Half of an oil-filled reducer case on a driven axle. Datum: the axle's line at the joint face.

- Three parallel shafts at 0, 110.0 and 194.9 mm. Bearings: 62 x 18 with a 1 mm shim, seat mouth at 46 mm; two of 47 x 14, mouths at 52 mm.
- Outer face at 75 mm. The axle tube's flange has a 70 mm pilot and six M10 screws on a 172 circle, at 45 degree steps with none level with the axle; they reach 17 mm into the case. The motor has a 60 mm pilot and four M8 on a 152 circle, round the third shaft and at 45 degrees to the row of shafts.
- Shaft seals: 40 x 7 on the axle, 35 x 7 at the motor.
- The opposite half has the same bearings at the same places.
- Loads: 10 kN on the middle bearing; 0.74 kN m of axle bending, tripled in potholes.
- At most 135 mm below the axle.
- 3,000 vans a year.

The opposite half repeats the bearing places, so one A380 die casting can serve both: 6,000 castings a year from one tool. Only the machining differs. This half gets the motor's seal and threads; its bosses for oil plugs stay blank.

Walls are 5 mm with 2 degrees of draft, and the screw holes are cored. Inner ribs lead the axle bearing's load into the walls. Only one of them touches the middle bearing, and it leads to no wall. That bearing's 10 kN acts 13.5 mm from the middle of the 5 mm floor: 135 N m, which would bend a bare floor to about 170 MPa, and A380 yields at about 160. So four more ribs, 6 mm thick and 17 mm high, run from the middle bearing's boss through the nearest axle and motor screw bosses to the walls. The gears push mainly across the row of shafts, and the most loaded of the four takes at most 50 N m. With the floor under it, it is 22 mm deep and has a section modulus of about 420 mm3: 120 MPa, even if the floor beside it carries nothing.

Four of the axle screws sit in bosses at the outer wall, so their share of the axle's bending passes the bearing seats by. The two toward the motor stand 31 mm inside the wall, on ribs that also run to the axle's bearing and the middle one, so part of their 4.6 kN each in a pothole does reach those seats. In a pothole the most loaded screw takes about 6.4 kN, over 17 mm of thread.

The joint flange is 8 mm thick and reaches 121 mm from the axle, within the 135 allowed. Ten bolts and two dowels close it. Seats and faces are machined, since a casting cannot hold a bearing fit.

The part in CadQuery (millimetres):

```python
"""Motor side case. From the axle's line at the joint face, x runs toward the motor's shaft, y down and z out to the motor."""

import math
import cadquery as cq

CASE_H = 75
CASE_R = 99
CASE_WALL = 5
CASE_FLANGE_R = 121
CASE_BOLT_R = 111
CASE_DRAFT = 2
CASE_FLANGE_T = 8
SPIGOT_H, TUBE_SPIGOT, MOTOR_SPIGOT = 3, 70, 60
FIRST_STAGE, FINAL_STAGE, HELIX = (2, 20, 62), (2.5, 17, 68), 15  # normal module, pinion, wheel
COUNTER_X = FINAL_STAGE[0] * sum(FINAL_STAGE[1:]) / 2 / math.cos(math.radians(HELIX))
INPUT_X = COUNTER_X + FIRST_STAGE[0] * sum(FIRST_STAGE[1:]) / 2 / math.cos(math.radians(HELIX))
BEARING_Z = 52
TAPER_Z = 46
TAPER_SHIM = 1
END_FLOAT = 0.3
SHAFT_BEARING, TAPER_BEARING = (20, 47, 14), (35, 62, 18)  # 6204 on the input shaft, NJ 204 E on the countershaft; 32007
INPUT_SEAL = (20, 35, 7)
AXLE_SEAL = (25, 40, 7)
TUBE_PCD = 172
MOTOR_PCD = 152
PLUG_AT, PLUG_THREAD = [(110, 76), (110, -76)], 12  # drilled for drain and breather in the opposite half only


def tan(degrees):
    return math.tan(math.radians(degrees))


def corners(across, along, at=(0, 0)):
    return [(at[0] + i * across / 2, at[1] + j * along / 2) for i in (-1, 1) for j in (-1, 1)]


def ring(diameter, count, start=0, at=(0, 0)):
    turns = [math.radians(start + 360 * k / count) for k in range(count)]
    return [(at[0] + diameter / 2 * math.cos(a), at[1] + diameter / 2 * math.sin(a)) for a in turns]


def boss(diameter, start, end, spots=((0, 0),), draft=0):
    """Cylinders along z; with draft they narrow from start to end."""
    height = abs(end - start)
    if draft:
        radii = [diameter / 2, diameter / 2 - height * tan(draft)]
        if end < start:
            radii.reverse()
        solid = cq.Solid.makeCone(*radii, height)
    else:
        solid = cq.Solid.makeCylinder(diameter / 2, height)
    return (
        cq.Workplane("XY", origin=(0, 0, min(start, end)))
        .pushPoints(list(spots))
        .eachpoint(lambda place: solid.moved(place), True)
    )


def rib(x, angle, low, high):
    """A tapered rib pointing away from (x, 0); low and high each give z, inner end, outer end and half thickness."""
    (z0, a0, b0, half0), (z1, a1, b1, half1) = low, high
    return (
        cq.Workplane("XY", origin=(0, 0, z0))
        .moveTo((a0 + b0) / 2, 0).rect(b0 - a0, 2 * half0)
        .workplane(offset=z1 - z0)
        .moveTo((a1 + b1) / 2, 0).rect(b1 - a1, 2 * half1)
        .loft()
        .rotate((0, 0, 0), (0, 0, 1), angle)
        .translate((x, 0, 0))
    )


CASE_BOLTS = [*ring(2 * CASE_BOLT_R, 6, 120)[:3], *ring(2 * CASE_BOLT_R, 6, -60, (INPUT_X, 0))[:3], *corners(INPUT_X / 2, 2 * CASE_BOLT_R, (INPUT_X / 2, 0))]
CASE_DOWELS = [(INPUT_X / 2, -CASE_BOLT_R), (INPUT_X / 2, CASE_BOLT_R)]
TUBE_BOLTS = [spot for spot in ring(TUBE_PCD, 8) if abs(spot[1]) > 1]  # four in the case's wall, the two toward the motor on ribs inside it
MOTOR_BOLTS = ring(MOTOR_PCD, 4, 45, (INPUT_X, 0))
MIDDLE_RIBS = [math.degrees(math.atan2(y, x - COUNTER_X)) for x, y in TUBE_BOLTS + MOTOR_BOLTS if math.dist((x, y), (COUNTER_X, 0)) < 100]  # from the middle bearing through the four nearest screws
SEAT_FIT, CAGE_RELIEF = 0.02, 6
SEATS = [  # x, bore, mouth, depth
    (0, TAPER_BEARING[1] - SEAT_FIT, TAPER_Z, TAPER_BEARING[2] + TAPER_SHIM),  # N7; a shim chosen for each case sets the preload
    (COUNTER_X, SHAFT_BEARING[1] - SEAT_FIT, BEARING_Z, SHAFT_BEARING[2]),  # N7; the shaft floats on its rollers
    (INPUT_X, SHAFT_BEARING[1] + SEAT_FIT, BEARING_Z, SHAFT_BEARING[2] + END_FLOAT / 2)]  # G7; the outer rings slide
CASE_FLOOR, PLUG_BOSS_Z, CASE_THREAD, CASE_DRILL = CASE_H - CASE_WALL, CASE_H - PLUG_THREAD - 1, 20, 23


def case_block(radius, start, end):
    """A drafted block around both shafts, with the given radius at z = 0."""
    r0, r1 = radius - start * tan(CASE_DRAFT), radius - end * tan(CASE_DRAFT)
    return (
        cq.Workplane("XY", origin=(INPUT_X / 2, 0, start))
        .slot2D(INPUT_X + 2 * r0, 2 * r0)
        .workplane(offset=end - start)
        .slot2D(INPUT_X + 2 * r1, 2 * r1)
        .loft()
    )


def case_outside():
    body = case_block(CASE_R, 0, CASE_H).faces(">Z").edges().fillet(3)
    body = body.union(case_block(CASE_FLANGE_R, 0, CASE_FLANGE_T))
    for x, angle in [(0, a) for a in (90, 150, 210, 270)] + [(INPUT_X, a) for a in (90, 30, -30, -90)]:  # ribs under the flange
        body = body.union(rib(x, angle, (CASE_FLANGE_T - 1, CASE_R - 5, CASE_FLANGE_R - 3, 3), (55, CASE_R - 5, CASE_R + 1, 1.6)))
    return (
        body
        .union(boss(TUBE_SPIGOT, CASE_H, CASE_H + SPIGOT_H))
        .union(boss(MOTOR_SPIGOT, CASE_H, CASE_H + SPIGOT_H, [(INPUT_X, 0)]))
    )


def case_room():
    room = case_block(CASE_R - CASE_WALL, -5, CASE_FLOOR)
    # Ribs from the axle's bearing, seven to the walls and one to the middle bearing; then four from the middle bearing to the walls
    for x, turn in [(0, a) for a in range(0, 360, 45)] + [(COUNTER_X, a) for a in MIDDLE_RIBS]:
        room = room.cut(rib(x, turn, (BEARING_Z + 1, 25, 131, 2.4), (CASE_FLOOR, 25, 131, 3)))
    room = room.cut(boss(22, CASE_FLOOR, PLUG_BOSS_Z, PLUG_AT, CASE_DRAFT))  # bosses for the oil plugs, cored blind
    room = room.union(boss(9.9, PLUG_BOSS_Z, CASE_FLOOR, PLUG_AT, CASE_DRAFT))
    for x, bore, mouth, depth in SEATS:
        room = (
            room
            .cut(boss(round(bore) + 9, CASE_FLOOR, mouth, [(x, 0)], CASE_DRAFT))
            .union(boss(bore, mouth, mouth + depth, [(x, 0)]))
            .union(boss(round(bore) - CAGE_RELIEF, mouth + depth - 1, CASE_FLOOR + SPIGOT_H * (x != COUNTER_X), [(x, 0)], CASE_DRAFT))
        )
    return (
        room
        .cut(boss(20, CASE_FLOOR, CASE_H - CASE_DRILL - 5, TUBE_BOLTS, CASE_DRAFT))
        .cut(boss(15, CASE_FLOOR, CASE_H - CASE_DRILL - 5, MOTOR_BOLTS, CASE_DRAFT))
    )


def case_half():
    """Both halves are machined from one die casting; anaerobic flange sealant seals their joint."""
    return (
        case_outside()
        .cut(case_room())
        .cut(boss(6, 0, CASE_FLANGE_T, CASE_DOWELS))
        .cut(boss(8.5, 0, CASE_FLANGE_T, CASE_BOLTS))
        .cut(seal_seat(0, AXLE_SEAL))
        .cut(boss(10, CASE_H - CASE_THREAD, CASE_H, TUBE_BOLTS))
        .cut(boss(8.5, CASE_H - CASE_DRILL, CASE_H, TUBE_BOLTS))
    )


def seal_seat(x, seal):
    return boss(seal[1], CASE_FLOOR, CASE_H + SPIGOT_H, [(x, 0)])


case = (
    case_half()
    .cut(seal_seat(INPUT_X, INPUT_SEAL))
    .cut(boss(8, CASE_H - CASE_THREAD, CASE_H, MOTOR_BOLTS))
    .cut(boss(6.8, CASE_H - CASE_DRILL, CASE_H, MOTOR_BOLTS))
)

result = case
```
